This is the lower half of a 74 mm drum that carries a motorised tablet stand. Datum: drum axis, base plate's top z = 0, front at -y, mm.

- Base: 1/4-20 screw on the axis, into a brass insert 8.1 x 7.6; 3 mm dowel, 2 high, at (20, 2).
- Upper shell: joint at z = 30, lapping outside radius 35.95.
- Frame: four 5.5 mm legs end at z = 32, at (±27.6, -8) and (±15.6, 24), with 2.5 mm screws from below.
- Main board: underside z = 5.4, cut away round legs and axis. Under it hang four screw heads, 4 x 1.6 mm, at (±8, -8) and (±8, 20), and the pins of sockets at (-5.8, -13.8), (4.7, -13.3), (-25.6, 13.9) and (-26.4, 3.2).
- Front board: 55.2 x 19 x 1.6, upright, lowered in; front face y = -20, bottom z = 4.
- Button: 12.4 mm at z = 13, its 15 mm flange seated at y = -33.3. Behind it an upright blade, 1.2 mm thick, reaches down to z = 5.6. Light rods, 2 mm, at x = -13, 13, 18.6 and 24.2.
- Light guide's foot: 2.5 mm screw at (7.5, -26), z = 7.8.
- USB-C plug, 12.35 x 6.5, at the rear, z = 8.6.
- Load: 30 N sideways at z = 201; 2.5 N m about the axis.
- Indoors; 1,200 a year.

The floor decides this part. Pushed with 30 N at 201 mm, the drum levers on its rim and pulls the insert with about 166 N. The floor is 3 mm thick, and eight ribs run out from a 14 mm boss with a R3 root. They are 1.8 mm high because the board hangs 2.4 mm above the floor.

PC-ABS, injection moulded, gives the front board's grooves, the screw wells and a smooth outside in one piece. The wells for the frame's legs are tied to the wall. The grooves flare at the top, so the front board finds them blind.

The mould opens along the axis, with one slide for the button and lights and one for the USB opening, 13.4 x 7.4 mm. The sprue enters a 0.6 mm pocket under the floor, so its stump cannot hold the drum off the plate. The button's hole is dished from about 14.6 x 15.4 mm at the drum's skin down to 12.7 mm.

The model, in build123d:

```python
"""Lower shell. Here z counts from the table, 10 mm below the base plate's top."""

from math import atan2, cos, degrees, radians, sin, tan
from build123d import *

DRAFT = 0.6
SLOPE = tan(radians(DRAFT))
WALL, RIB, PLAY = 2, 1.2, 0.1
PILOT_D, CLEAR_D, BOSS_D = 2.1, 2.8, 5.5  # for 2.5 mm thread-forming screws
WELL_D, WELL_BORE, WELL_RECESS = 8.6, 5.8, 0.8
BASE_T = 4
FOOT_H = 6
BASE_TOP = FOOT_H + BASE_T
TRIPOD_CLEAR = 6.6
INSERT_D, INSERT_L, INSERT_BOSS_D, INSERT_BOSS_H = 8.1, 7.6, 14, 10.2  # the insert at the root of its knurls
DOWEL_D = 3
DOWEL_AT = (20, 2)
DRUM_R, DRUM_WALL = 37, 2.4
JOINT_Z = 40
LAP_H = 2
LAP_PLAY = 0.3
FLOOR_T, FLOOR_RIB_W, FLOOR_RIB_H, ROOT_FILLET = 3, 2.8, 1.8, 3  # the floor carries the whole stand on the tripod insert
FLOOR_Z = BASE_TOP + FLOOR_T
FLOOR_RIBS, FLOOR_GUSSETS, FLOOR_GUSSET_R = (-9, 20, 57, 90, 123, 160, 189, 263.5), (-69, 246), 12  # angles that miss the main board's pins and screws
GATE_AT, GATE_POCKET_D, GATE_SUNK = (-14, 8), 6, 0.6  # keeps the gate's vestige off the plate
PANEL_Z = 23
BUTTON_D = 12.4
DISH_W, DISH_H, DISH_FLOOR = 19, 16.2, -35.6
BUTTON_SEAT = -33.3
BUTTON_FLANGE_D = 15
BLADE_PLAY = 0.15
LIGHT_D = 2.1
LIGHT_FIRST = 13
LIGHT_PITCH = 5.6
LIGHTS_X = [-LIGHT_FIRST, *(LIGHT_FIRST + k * LIGHT_PITCH for k in range(3))]
PLUG_ROOM = (13.4, 7.4, 0.8)  # takes the largest USB Type-C plug body, 12.35 x 6.5 with square corners
POSTS = [(side * x, y) for x, y in ((27.6, -8), (15.6, 24)) for side in (1, -1)]
POST_TOP = 42
SERVO_H = 32
DECK_Z = 53
RETAINER_CIRCLE = 61
SPACER_H = 4
BOARD_T = 1.6
MAIN_TOP = DECK_Z - SERVO_H - SPACER_H
FRONT_H = 19
FRONT_Y = -20
FRONT_LOW = 14
FRONT_TOP, FRONT_GRIP_X, FRONT_PLAY, BACK_REST_X = FRONT_LOW + FRONT_H, 26, 0.25, -1.5
GUIDE_Y = -21.3
GUIDE_T = 1.5
SHELF_Z = 17.8
GUIDE_SCREW, GUIDE_SCREW_L, GROOVE_LEAD = (7.5, -26), 7, 0.8
SHELF_DRAFT = (GUIDE_Y - GUIDE_SCREW[1]) * SLOPE
GUIDE_SEAT = SHELF_Z + SHELF_DRAFT
USB_H = 3.2
USB_Z = MAIN_TOP + USB_H / 2
UP = (0, 0, 1)
DOWN = (0, 0, -1)
REAR = (0, 1, 0)
FRONT = (0, -1, 0)
ON_FLOOR = (Align.CENTER, Align.CENTER, Align.MIN)
POST_ANGLES = [degrees(atan2(y, x)) for x, y in POSTS]
SIDES = (1, -1)


def level(z):
    return Plane.XY.offset(z)


def flank(x):
    """Sketch plane for (y, z), extruding to the right."""
    return Plane.YZ.offset(x)


def facing(y):
    """Sketch plane for (x, z), extruding to the front."""
    return Plane.XZ.offset(-y)


def outline(plane, corners):
    with BuildSketch(plane) as sketch:
        with BuildLine():
            Polyline(*corners, close=True)
        make_face()
    return sketch.sketch


def rounded(plane, spots, width, height, radius=0):
    with BuildSketch(plane) as sketch:
        with Locations(*spots):
            RectangleRounded(width, height, radius) if radius else Rectangle(width, height)
    return sketch.sketch


def turned(corners, mode=Mode.ADD):
    """Revolves a half section of (radius, z) about Z."""
    revolve(outline(Plane.XZ, corners), Axis.Z, mode=mode)


def drafted(sketch, way, length, mode=Mode.ADD, angle=DRAFT):
    """Extrudes a sketch so that it narrows by the draft."""
    for face in sketch.faces():
        with BuildPart(mode=Mode.PRIVATE) as prism:
            extrude(face, length, dir=way)
            sides = [f for f in prism.faces() if abs(f.normal_at().dot(Vector(way))) < 0.5]
            draft(sides, Plane(face.center(), z_dir=way), angle)
        add(prism.part, mode=mode)


def bosses(roots, way, d, length, angle=DRAFT, mode=Mode.ADD):
    """Round posts of diameter d at their roots."""
    with Locations(*[Plane(root, z_dir=way).location for root in roots]):
        if angle:
            Cone(d / 2, d / 2 - length * tan(radians(angle)), length, align=ON_FLOOR, mode=mode)
        else:
            Cylinder(d / 2, length, align=ON_FLOOR, mode=mode)


def holes(mouths, way, d, depth, angle=0):
    bosses(mouths, way, d, depth, angle, Mode.SUBTRACT)


def at_z(spots, z):
    return [(x, y, z) for x, y in spots]


def polar(radius, angle):
    return radius * cos(radians(angle)), radius * sin(radians(angle))


def spokes(z, angles, inner, outer, width):
    with BuildSketch(level(z)) as sketch:
        for angle in angles:
            with Locations(polar((inner + outer) / 2, angle)):
                Rectangle(outer - inner, width, rotation=angle)
    return sketch.sketch


def drum_r(z, inset=0):
    """Both shells are widest at their joint."""
    return DRUM_R - inset - abs(z - JOINT_Z) * SLOPE


def panel_openings():
    """The button's dished hole and the four light holes."""
    with BuildPart() as openings:
        with BuildSketch(facing(-DRUM_R - 0.2)):
            with Locations((0, PANEL_Z)):
                Ellipse(DISH_W / 2, DISH_H / 2)
        with BuildSketch(facing(DISH_FLOOR)):
            with Locations((0, PANEL_Z)):
                Circle(BUTTON_D / 2 + 0.15)
        loft(ruled=True)
        bosses([(0, DISH_FLOOR, PANEL_Z)], REAR, BUTTON_D + 0.3, 3, 0)
        for x in LIGHTS_X:
            inside = (drum_r(PANEL_Z, DRUM_WALL + 2) ** 2 - x ** 2) ** 0.5
            bosses([(x, -inside, PANEL_Z)], FRONT, LIGHT_D, DRUM_R + 0.2 - inside, 0)
    return openings.part


lap_r, lap_top, rail_top = DRUM_R - DRUM_WALL / 2 - LAP_PLAY / 2, JOINT_Z + LAP_H, FRONT_TOP - 4
with BuildPart() as shell:
    turned([(0, BASE_TOP), (drum_r(BASE_TOP) - 0.4, BASE_TOP), (drum_r(BASE_TOP + 0.4), BASE_TOP + 0.4), (DRUM_R, JOINT_Z), (lap_r, JOINT_Z), (lap_r - PLAY / 2, lap_top), (0, lap_top)])
    with BuildPart(mode=Mode.SUBTRACT):
        # the room, round the tripod insert's boss with its root fillet
        boss_r, boss_top = INSERT_BOSS_D / 2, BASE_TOP + INSERT_BOSS_H
        root, corner = (boss_r, FLOOR_Z), (drum_r(FLOOR_Z, DRUM_WALL), FLOOR_Z)
        with BuildSketch(Plane.XZ) as room:
            Polygon((0, boss_top), (boss_r - PLAY, boss_top), root, corner, (DRUM_R - DRUM_WALL + PLAY / 2, lap_top), (0, lap_top), align=None)
            for spot, radius in ((root, ROOT_FILLET), (corner, WALL / 2)):
                fillet(room.vertices().sort_by_distance(spot)[0], radius)
        revolve(axis=Axis.Z)
        # ribs from the boss to the wells and the wall; the front one ends at the board's back rest
        *long_ribs, front_rib = FLOOR_RIBS
        for angles, reach in ((long_ribs, DRUM_R), ([front_rib], -FRONT_Y - BOARD_T - 0.7), (FLOOR_GUSSETS, FLOOR_GUSSET_R)):
            drafted(spokes(FLOOR_Z, angles, boss_r - 1, reach, FLOOR_RIB_W), UP, FLOOR_RIB_H, Mode.SUBTRACT)
        # a bump over the gate's pocket keeps the floor's thickness
        bosses(at_z([GATE_AT], FLOOR_Z), UP, GATE_POCKET_D + 2, GATE_SUNK, 45, Mode.SUBTRACT)
        # seat for the button's flange
        drafted(rounded(level(FLOOR_Z), [(0, BUTTON_SEAT - 5 + PLAY / 2)], 30, 10), UP, FRONT_TOP - FLOOR_Z, Mode.SUBTRACT)
        # the rail on which the button's blade slides, and the light guide's screw boss
        rail_end, rail_z = GUIDE_Y - GUIDE_T - 1, PANEL_Z - BUTTON_FLANGE_D / 2 - BLADE_PLAY
        drafted(rounded(level(FLOOR_Z), [(0, (rail_end - DRUM_R) / 2)], FLOOR_RIB_W, DRUM_R + rail_end), UP, rail_z - FLOOR_Z, Mode.SUBTRACT)
        bosses(at_z([GUIDE_SCREW], FLOOR_Z), UP, BOSS_D - 0.3, GUIDE_SEAT - FLOOR_Z, mode=Mode.SUBTRACT)
        # grooves with flared mouths, ledges and a back rest for the front board
        rails = [(side * (FRONT_GRIP_X + 3), y) for side in SIDES for y in (FRONT_Y - 0.7 - FRONT_PLAY, FRONT_Y + BOARD_T + 0.75)]
        with BuildPart(mode=Mode.SUBTRACT):
            drafted(rounded(level(FLOOR_Z), rails, 6, 1.4), UP, rail_top - FLOOR_Z)
            mouth = [(BOARD_T / 2, rail_top - 3 * GROOVE_LEAD), (BOARD_T / 2 + GROOVE_LEAD, rail_top)]
            extrude(outline(flank(0), [(FRONT_Y + BOARD_T / 2 + side * y, z) for side in SIDES for y, z in mouth[::side]]), DRUM_R, both=True, mode=Mode.SUBTRACT)
        drafted(rounded(level(FLOOR_Z), [(BACK_REST_X, rails[1][1])], 6, 1.4), UP, PANEL_Z + 1 - FLOOR_Z, Mode.SUBTRACT)
        drafted(rounded(level(FLOOR_Z), [(side * 12, FRONT_Y + BOARD_T / 2) for side in SIDES], RIB, 5), UP, FRONT_LOW - FRONT_PLAY - FLOOR_Z, Mode.SUBTRACT)
        # ties from the screw wells to the wall
        drafted(spokes(FLOOR_Z, POST_ANGLES, RETAINER_CIRCLE / 2, DRUM_R, 1.6), UP, JOINT_Z - FLOOR_Z, Mode.SUBTRACT)
    holes(at_z([GUIDE_SCREW], GUIDE_SEAT), DOWN, PILOT_D, GUIDE_SCREW_L - GUIDE_T + 0.7, DRAFT)
    # wells for the frame's legs
    bosses(at_z(POSTS, FLOOR_Z), UP, WELL_D, POST_TOP + WELL_RECESS - FLOOR_Z)
    holes(at_z(POSTS, BASE_TOP), UP, WELL_BORE, POST_TOP - WALL - BASE_TOP, DRAFT)
    holes(at_z(POSTS, POST_TOP), UP, BOSS_D, WELL_RECESS)
    holes(at_z(POSTS, POST_TOP), DOWN, CLEAR_D, WALL)
    # holes for the tripod insert and the dowel
    holes([(0, 0, BASE_TOP)], UP, INSERT_D - PLAY / 2, INSERT_L)
    holes([(0, 0, BASE_TOP + INSERT_L)], UP, TRIPOD_CLEAR + 0.4, 1)
    holes(at_z([DOWEL_AT], BASE_TOP), UP, DOWEL_D + 0.2, FLOOR_T)
    # the gate's pocket
    holes(at_z([GATE_AT], BASE_TOP), UP, GATE_POCKET_D, GATE_SUNK, 45)
    add(panel_openings(), mode=Mode.SUBTRACT)
    # room for the USB plug
    extrude(rounded(facing(DRUM_R + 1), [(0, USB_Z)], *PLUG_ROOM), 5, mode=Mode.SUBTRACT)

result = shell.part
```
